A welding robot stands on a pedestal, and this part is the column between its two steel plates: a 600 mm square foot plate below and a 360 mm square top plate whose underside lies 368 mm above the foot plate's upper face. Both plates are centred on the column and welded to it. In work the column carries about 180 kg and a tilting moment of up to 1,800 N m that can come from any direction as the arm swings round, and an emergency stop can bring 3,000 N m; in work its own bending may move a point 1,430 mm from the axis by no more than 0.1 mm. Under the top plate, four M16 nuts on 30 mm washers sit on a 300 mm square and need room for a spanner. It is used indoors and painted with the pedestal; 200 are needed a year.

The moment can come from any side, so I choose a round tube, which is equally stiff all round. Strength is no issue here; tilt sets the size.

A pipe of 273 mm with an 8 mm wall has a second moment of area of 5.85 × 10⁷ mm⁴. Its top tilts by 1,800,000 × 368 / (210,000 × 5.85 × 10⁷) = 5.4 × 10⁻⁵ rad, or 0.08 mm at 1,430 mm. Even in an emergency stop the stress is only 3,000,000 × 136.5 / (5.85 × 10⁷) = 7 MPa. A 168 mm pipe with the same wall would be some 4.5 times softer and miss the limit.

The nuts lie 212 mm from the axis, which leaves about 60 mm between washer and pipe for a spanner.

S235 welds easily to the plates. The piece is stock pipe sawn square to 368 mm, with no holes or other machining.

CAD program (CadQuery, mm):

```python
"""Pedestal tube."""

import cadquery as cq

PLATE_T = 15
PEDESTAL_H = 400
TOP_T = 17
PEDESTAL_D = 273
PEDESTAL_WALL = 8

result = (
    cq.Workplane("XY")
    .circle(PEDESTAL_D / 2)
    .circle(PEDESTAL_D / 2 - PEDESTAL_WALL)
    .extrude(PEDESTAL_H - PLATE_T - TOP_T)
)
```
